- Frame and fixed handle of a hand rivet nut tool; 20,000 a year; swarf, some damp.
- Datum (mm): z up the pulling axis, x back, z = 0 at the lever's pivot, x = 14.
- Sleeve: 14.92 diameter, slides on z, stopped at z = -35. Its upper collar is 18.4 wide.
- Lever: 18 wide hub on an 8.96 pin, 28.6 between shoulders. Sleeve and lever enter together from above. Stop the lever's web at x = 130, z = 8.5.
- Nosepiece: M8 x 0.75, mouth at z = -47. Store three spares underneath, each with its 13 mm hexagon nut.
- Spring: 3 x 28 grooved pin at x = 25, z = -14.7; fixed leg's underside ends at x = 56, z = -18.
- Grip socket: starts x = 143, z = -12.5, rises 7°; 20.2 x 12.2, tapering to 11.6 x 6.0 at 99 deep.
- Below z = -33, stay within 12 of the axis.
- Loads: 7.5 kN at nose, 8 kN at pivot, 770 N at stop, 500 N on grip.

Sleeve and lever have to enter from above, so the head is a channel open upward. That suits die casting in aluminium A380 with slides for channel and nose, followed by boring, reaming, tapping and powder coating.

The head is 28 mm wide, which leaves the pin 0.6 mm of end play. Its walls are 4.4 mm thick at the pivot: 4,000/(4.4 × 9) = 101 MPa in bearing. The nose is 20.5 mm across, inside the 12 mm limit, round a 15 mm bore that gives the sleeve 0.08 mm. Its wall sees 7,500/153 = 49 MPa. The bore's floor stops the sleeve, and 12 mm of thread lies below it.

A triangular lug rises from the channel's floor to stop the lever. A small rib holds the end of the spring's fixed leg.

Three tapped bosses sit 16 mm apart, since the stored nuts measure 15 mm over corners. The handle ends in a tapered tang with 0.8 mm barbs, which hold the soft grip.

The part in FreeCAD (millimetres):

```python
"""Body."""

import FreeCAD as App
import Part
from FreeCAD import Vector
from math import degrees, radians, sin, sqrt, tan

PIVOT_X = 14
SPRING_PIN_X, SPRING_PIN_Z, SPRING_PIN_D = 25, -14.7, 3  # ISO 8740 grooved pin, in a drilled hole
HEAD_HALF, LUG_HALF, CAST_DRAFT = 14, 2.5, 1.5  # half widths and draft
HEAD_FRONT, HEAD_TOP, HEAD_EDGE, HANDLE_EDGE = -10.8, 23, 1.5, 0.8
HEAD_OUTLINE = [(HEAD_FRONT, HEAD_TOP), (16, HEAD_TOP), (66.5, 6.3), (65.5, -30), (13.5, -30), (HEAD_FRONT, -15.5)]
BELLY_START, BELLY_RISE, BELLY_R = (11, -28.6), 7.5, 22  # the crowned underside
NOSE_D, NOSE_END, NOSE_END_D, NOSE_CONE, NOSE_BLEND = 20.5, -47, 14.5, 5, 1.5
HANDLE_ROWS = [  # x, underside, top, the underside's crown, and the half width
    (60, -21.7, 7.5, 3.7, 12.3), (72, -20.1, 4.5, 3.3, 12.3), (84, -18.9, 1.4, 2.8, 12.3), (96, -18.9, -1.3, 2.3, 12.2),
    (108, -20.4, -3.5, 2, 12), (120, -21.5, -5.4, 1.8, 11.5), (132, -20.7, -6.5, 1.6, 10.9)]
LUG_OUTLINE = [(102, -18), (130, 8.5), (135.5, 7.7), (135.7, -5.6), (144, -6.4), (141, -18)]
LUG_CORNERS = [1, 1, 1, 2.5, 1, 1]
LABEL_START, LABEL_LENGTH, LABEL_TOP, LABEL_DEPTH = 19, 35, 28.3, 0.5  # a recess, placed along the belly
STORE_FIRST, STORE_PITCH, STORE_COUNT = 23.5, 16, 3
STORE_D, STORE_FLARE, STORE_PROUD, STORE_RIB = 10, 2.5, 1.4, 4
FLOOR, FLOOR_LENGTH, LEDGE_X, LEDGE_Z = 4.5, 60, 11.5, -13  # inside of the head
CHANNEL_PLAN = [(-8.3, 9.6), (58, 9.6), (70, 6.4), (139.5, 5.9)]  # x, half width at z = 0
CHANNEL_FLOOR = [(84, -14.4), (96, -14.4), (122, -16), (145, -14.2)]
CHANNEL_CORNER, FLOOR_BLEND, FLOOR_FILLET, LUG_ROOT = 2.5, 30, 1.2, 0.7
BORE_D, BORE_FLOOR, BORE_RELIEF = 15, -35, 0.5  # guides the sleeve; its floor stops the opening
BODY_TANG = [(1, 6.3, 10.3), (99, 3.2, 6)]  # x, half height, half width in the grip's frame
TANG_FLANGE, TANG_WEB, TANG_POCKET = 3.4, 4.5, (0, 0.5)  # an I section over this share of its length
TANG_CROWN = 0.14  # of its half width
LOWER_GRIP_AT = (143, -12.5)
LOWER_GRIP_RISE = 7
TIP_LEAD = 2.5
BARB_SHARES, BARB, BARB_LENGTH, BARB_HALF = (0.2, 0.42, 0.64), 0.8, 7, 3  # along the tang
NOSE_THREAD = 8
NOSE_SINK = 8.5  # leads the shank into the body's threads
PIVOT_HOLE = 9
SPRING_WIRE = 2
COIL_R = 4.5
FIXED_LEG = 32.5
FIXED_RISE = 3.8
SPRING_SEAT = [(-0.3, -2), (0.45, 3), (3, 3), (3.3, -2)]  # a rib on the floor, from the fixed leg's end; it keeps the coil forward


def frame(x, z, rise=0):
    """A frame on the middle plane, its x axis rising by an angle."""
    return App.Placement(Vector(x, 0, z), App.Rotation(Vector(0, 1, 0), -rise))


BELLY = frame(*BELLY_START, BELLY_RISE)
LOWER_GRIP = frame(*LOWER_GRIP_AT, LOWER_GRIP_RISE)
STORES = [STORE_FIRST + k * STORE_PITCH for k in range(STORE_COUNT)]
TAPPED = [frame(0, NOSE_END), *[BELLY * frame(x, -STORE_PROUD) for x in STORES]]  # mouths of the threads that take a nosepiece
COIL = frame(SPRING_PIN_X, SPRING_PIN_Z, FIXED_RISE) * frame((SPRING_WIRE + SPRING_PIN_D) / 2 - COIL_R, 0)  # ahead of its pin


def moved(shape, placement):
    """A copy of a shape, carried into a frame."""
    shape = shape.copy()
    shape.Placement = placement * shape.Placement
    return shape


def doubled(half):
    """A shape together with its mirror image across the middle plane."""
    return half.fuse(half.mirror(Vector(0, 0, 0), Vector(0, 1, 0))).removeSplitter()


def between(a, b, share):
    return a + (b - a) * share


def taper_at(rows, share):
    """The row that lies this share of the way between a taper's two ends."""
    return [between(a, b, share) for a, b in zip(*rows)]


def on_belly(along, up):
    """x and z of a point that is measured along and above the body's underside."""
    point = BELLY.multVec(Vector(along, 0, up))
    return point.x, point.z


def side_plane(y=0):
    """A plane to draw side views on; its normal points towards -y."""
    return App.Placement(Vector(0, y, 0), App.Rotation(Vector(1, 0, 0), 90))


def corner(before, at, after, radius):
    """Start, middle and end of the arc that rounds a corner, or just the sharp corner."""
    if not radius:
        return [at]
    a = (before - at).normalize()
    b = (after - at).normalize()
    half = a.getAngle(b) / 2
    reach = radius / tan(half)
    middle = at + (a + b).normalize() * (radius / sin(half) - radius)
    return [at + a * reach, middle, at + b * reach]


def outline(plane, points, radius=0):
    """The face of a closed polygon, its corners rounded by one radius or by one each."""
    radii = radius if isinstance(radius, list) else [radius] * len(points)
    tips = [plane.multVec(Vector(*p)) for p in points]
    corners = [corner(tips[k - 1], tips[k], tips[(k + 1) % len(tips)], r) for k, r in enumerate(radii)]
    edges = []
    last = corners[-1][-1]
    for start, *arc in corners:
        edges.append(Part.LineSegment(last, start).toShape())
        if arc:
            edges.append(Part.Arc(start, *arc).toShape())
        last = arc[-1] if arc else start
    return Part.Face(Part.Wire(edges))


def drafted(plane, points, height, taper, radius=0):
    """A prism on a closed polygon with rounded corners; it narrows by its taper, or widens if that is negative."""
    up, inset = Vector(0, 0, height), height * tan(radians(taper))
    tips = [Vector(*p) for p in points]
    if sum(a.cross(b).z for a, b in zip(tips, tips[1:] + tips[:1])) < 0:
        tips.reverse()

    posts, faces = [], []  # the upright lines at both ends of each corner
    for k, tip in enumerate(tips):
        a = up.cross(tip - tips[k - 1]).normalize()  # the two sides' inward normals
        b = up.cross(tips[(k + 1) % len(tips)] - tip).normalize()
        miter = (a + b) * (1 / (1 + a.dot(b)))
        if radius:
            bend = radius if a.cross(b).z > 0 else -radius
            centre = tip + miter * bend
            post = [(centre - n * bend, centre - n * (bend - inset) + up) for n in (a, b)]
            line = Part.LineSegment(*post[0]).toShape()
            faces.append(line.revolve(centre, a.cross(b), degrees(a.getAngle(b))))
        else:
            post = 2 * [(tip, tip + miter * inset + up)]
        posts.append(post)
    for k, post in enumerate(posts):
        (a, b), (d, c) = posts[k - 1][1], post[0]
        faces.append(Part.Face(Part.makePolygon([a, b, c, d, a])))
    for z in (0, height):
        rim = [e for f in faces for e in f.Edges if abs(e.CenterOfMass.z - z) < 1e-6]
        faces.append(Part.Face(Part.Wire(Part.sortEdges(rim)[0])))

    skin = Part.Compound(faces)
    skin.sewShape()
    return moved(Part.Solid(skin.Shells[0]), plane)


def tip_waste(tang):
    """Taken off a tang's end, for draft and as the grip's lead-in."""
    x, high, half = tang[1]
    side = [(x - TIP_LEAD, 2 * half), (x + half, 2 * half)]
    points = [(x - 0.1, 0), *side, *[(u, -v) for u, v in side[::-1]]]
    return outline(frame(0, -2 * high), points).extrude(Vector(0, 0, 4 * high))


def barbs(grip, tang, taper):
    """Saw teeth on both edges of a tang: the grip slides on over their ramps and hangs on their steep faces."""
    tooth = drafted(
        side_plane(), [(0, -2), (0, BARB), (1.5, BARB), (BARB_LENGTH, -0.5), (BARB_LENGTH, -2)], BARB_HALF, taper)
    end = min(tooth.Faces, key=lambda f: f.CenterOfMass.y)
    tooth = doubled(tooth.makeFillet(0.3, end.Edges))
    rows = [taper_at(tang, share) for share in BARB_SHARES]
    return [moved(tooth, grip * App.Placement(Vector(0, 0, 0), App.Rotation(Vector(1, 0, 0), turn)) * frame(x, high))
            for x, high, _ in rows for turn in (0, 180)]


def handle_section(x, bottom, top, crown, half):
    """Crowned below, and falling off the parting on top."""
    low, high = bottom + crown, top - half * tan(radians(CAST_DRAFT))
    crest = Vector(x, 0, top)
    a, b, c = corner(crest, Vector(x, half, high), Vector(x, half, low), HANDLE_EDGE)

    # the lower edge's arc touches the side and, from within, the crown
    crown_r = (half ** 2 + crown ** 2) / (2 * crown)
    crown_centre = Vector(x, 0, bottom + crown_r)
    drop = sqrt((crown_r - HANDLE_EDGE) ** 2 - (half - HANDLE_EDGE) ** 2)
    centre = Vector(x, half - HANDLE_EDGE, crown_centre.z - drop)
    across, out = Vector(0, 1, 0), (centre - crown_centre).normalize()
    d, e, f = [centre + n * HANDLE_EDGE for n in (across, (across + out).normalize(), out)]

    a2, b2, c2, d2, e2, f2 = [Vector(x, -p.y, p.z) for p in (a, b, c, d, e, f)]
    curves = [
        Part.LineSegment(crest, a), Part.Arc(a, b, c), Part.LineSegment(c, d), Part.Arc(d, e, f),
        Part.Arc(f, Vector(x, 0, bottom), f2),
        Part.Arc(f2, e2, d2), Part.LineSegment(d2, c2), Part.Arc(c2, b2, a2), Part.LineSegment(a2, crest)]
    return Part.Wire([curve.toShape() for curve in curves])


def tang_section(x, high, half):
    return handle_section(x, -high, high, TANG_CROWN * half, half)


def body_head():
    left, right = Vector(-80, -BELLY_R, BELLY_R), Vector(-80, BELLY_R, BELLY_R)
    rise = Vector(0, 0, 3 * BELLY_R)
    crown = Part.Arc(left, Vector(-80, 0, 0), right).toShape()
    sides = Part.makePolygon([right, right + rise, left + rise, left])
    crowned = Part.Face(Part.Wire([crown, *sides.Edges])).extrude(Vector(160, 0, 0))

    label_end = LABEL_START + LABEL_LENGTH
    label = drafted(
        side_plane(LABEL_DEPTH - HEAD_HALF),
        [(LABEL_START, 0), (label_end, 0), (label_end, LABEL_TOP), (LABEL_START, LABEL_TOP)],
        LABEL_DEPTH + 0.1, -30, 0.5)

    half = drafted(side_plane(), HEAD_OUTLINE, HEAD_HALF, CAST_DRAFT).common(moved(crowned, BELLY))
    half = half.makeFillet(HEAD_EDGE, [e for e in half.Edges if e.CenterOfMass.y < -1])
    return doubled(half.cut(moved(label, BELLY)))


def body_outside():
    """The casting before its channel is cored: head, nose, storage bosses, handle, tang and lug."""
    nose = outline(
        side_plane(),
        [(0, NOSE_END), (NOSE_END_D / 2, NOSE_END), (NOSE_D / 2, NOSE_END + NOSE_CONE), (NOSE_D / 2, LEDGE_Z), (0, LEDGE_Z)],
        [0, NOSE_BLEND, NOSE_BLEND, 0, 0],
    ).revolve(Vector(0, 0, 0), Vector(0, 0, 1), 360)
    body = body_head().fuse(nose)

    for x in STORES:
        boss = Part.makeCone(STORE_D / 2, STORE_D / 2 + STORE_FLARE, FLOOR, Vector(x, 0, -STORE_PROUD))
        body = body.fuse(moved(boss, BELLY))
    rib = Part.makeBox(
        STORES[-1] - STORES[0], STORE_RIB, FLOOR - 1, Vector(STORES[0], -STORE_RIB / 2, -STORE_PROUD))
    body = body.fuse(moved(rib, BELLY))

    sections = [handle_section(*row) for row in HANDLE_ROWS]
    sections += [moved(tang_section(*taper_at(BODY_TANG, k / 8)), LOWER_GRIP) for k in range(9)]
    handle = Part.makeLoft(sections, True, False, False, 8)
    body = body.fuse(handle).fuse(stop_lug()).cut(moved(tip_waste(BODY_TANG), LOWER_GRIP))
    for barb in barbs(LOWER_GRIP, BODY_TANG, CAST_DRAFT):
        body = body.fuse(barb)

    ends = [taper_at(BODY_TANG, share) for share in TANG_POCKET]
    pocket = drafted(
        side_plane(-TANG_WEB / 2),
        [(x, TANG_FLANGE - high) for x, high, _ in ends] + [(x, high - TANG_FLANGE) for x, high, _ in ends[::-1]],
        HEAD_HALF, -2 * CAST_DRAFT, 0.8)
    web = max(pocket.Faces, key=lambda f: f.CenterOfMass.y)
    pockets = doubled(pocket.makeFillet(0.6, web.Edges))
    return body.cut(moved(pockets, LOWER_GRIP))


def body_channel():
    """The room for sleeve, lever and spring, open upward."""
    low, high = -30, 40
    shrink = -low * tan(radians(CAST_DRAFT))
    (front, first), *middle, (rear, last) = CHANNEL_PLAN
    side = [(x, half - shrink) for x, half in [(front + shrink, first), *middle, (rear - shrink, last)]]
    profile = outline(
        side_plane(HEAD_HALF),
        [(HEAD_FRONT, LEDGE_Z), (LEDGE_X, LEDGE_Z), on_belly(1.5, FLOOR), on_belly(FLOOR_LENGTH, FLOOR),
         *CHANNEL_FLOOR, (CHANNEL_FLOOR[-1][0], high), (HEAD_FRONT, high)],
        [0] + 2 * [CHANNEL_CORNER] + 4 * [FLOOR_BLEND] + 3 * [0],
    ).extrude(Vector(0, -2 * HEAD_HALF, 0))
    room = drafted(
        frame(0, low), side + [(x, -half) for x, half in side[::-1]], high - low, -CAST_DRAFT, CHANNEL_CORNER
    ).common(profile)

    def is_floor(face):
        u0, u1, v0, v1 = face.ParameterRange
        return face.normalAt((u0 + u1) / 2, (v0 + v1) / 2).z < -0.03

    floors = [f for f in room.Faces if is_floor(f)]

    def borders_floor(edge):
        return sum(any(edge.isSame(e) for e in f.Edges) for f in floors) == 1

    return room.makeFillet(FLOOR_FILLET, [e for e in room.Edges if borders_floor(e)])


def stop_lug():
    """Rises from the channel's floor and meets the lever's web."""
    reach = 30
    lean = reach * tan(radians(CAST_DRAFT))
    section = [(-LUG_HALF - lean, -reach), (LUG_HALF + lean, -reach), (LUG_HALF - lean, reach), (lean - LUG_HALF, reach)]
    wedge = Part.Face(Part.makePolygon([Vector(0, y, z) for y, z in section + section[:1]])).extrude(Vector(200, 0, 0))
    lug = outline(side_plane(HEAD_HALF), LUG_OUTLINE, LUG_CORNERS).extrude(Vector(0, -2 * HEAD_HALF, 0)).common(wedge)
    faces = sorted(lug.Faces, key=lambda f: f.CenterOfMass.y)
    return lug.makeFillet(HANDLE_EDGE, faces[0].Edges + faces[-1].Edges)


def channel_core():
    """The channel less the lug, which is blended into its floor, and less the spring's seat."""
    channel, lug = body_channel(), stop_lug()
    skins = [channel.Shells[0], lug.Shells[0]]

    def at_root(edge):
        """Whether an edge lies where the lug's skin meets the channel's."""
        middle = Part.Vertex(edge.valueAt((edge.FirstParameter + edge.LastParameter) / 2))
        return all(middle.distToShape(skin)[0] < 0.001 for skin in skins)

    seat = outline(side_plane(HEAD_HALF), SPRING_SEAT, 0.8).extrude(Vector(0, -2 * HEAD_HALF, 0))
    core = channel.cut(lug)
    core = core.makeFillet(LUG_ROOT, [e for e in core.Edges if at_root(e)])
    return core.cut(moved(seat, COIL * frame(FIXED_LEG, -COIL_R - SPRING_WIRE / 2)))


bore = Part.makeCylinder(BORE_D / 2, LEDGE_Z + 2 - BORE_FLOOR, Vector(0, 0, BORE_FLOOR + BORE_RELIEF))
relief = Part.makeCylinder((BORE_D - BORE_RELIEF) / 2, BORE_RELIEF, Vector(0, 0, BORE_FLOOR))
body = body_outside().cut(channel_core()).cut(bore).cut(relief)

thread_depth = BORE_FLOOR - NOSE_END
thread = outline(
    side_plane(),
    [(0, 0), (NOSE_SINK / 2, 0), (NOSE_THREAD / 2, (NOSE_SINK - NOSE_THREAD) / 2), (NOSE_THREAD / 2, thread_depth), (0, thread_depth)],
).revolve(Vector(0, 0, 0), Vector(0, 0, 1), 360)
for mouth in TAPPED:
    body = body.cut(moved(thread, mouth))

pivot = Part.makeCylinder(PIVOT_HOLE / 2, 2 * HEAD_HALF, Vector(PIVOT_X, HEAD_HALF, 0), Vector(0, -1, 0))
spring_pin = Part.makeCylinder(
    SPRING_PIN_D / 2, 2 * HEAD_HALF, Vector(SPRING_PIN_X, HEAD_HALF, SPRING_PIN_Z), Vector(0, -1, 0))

result = body.cut(pivot).cut(spring_pin).removeSplitter()
Part.show(result)
```
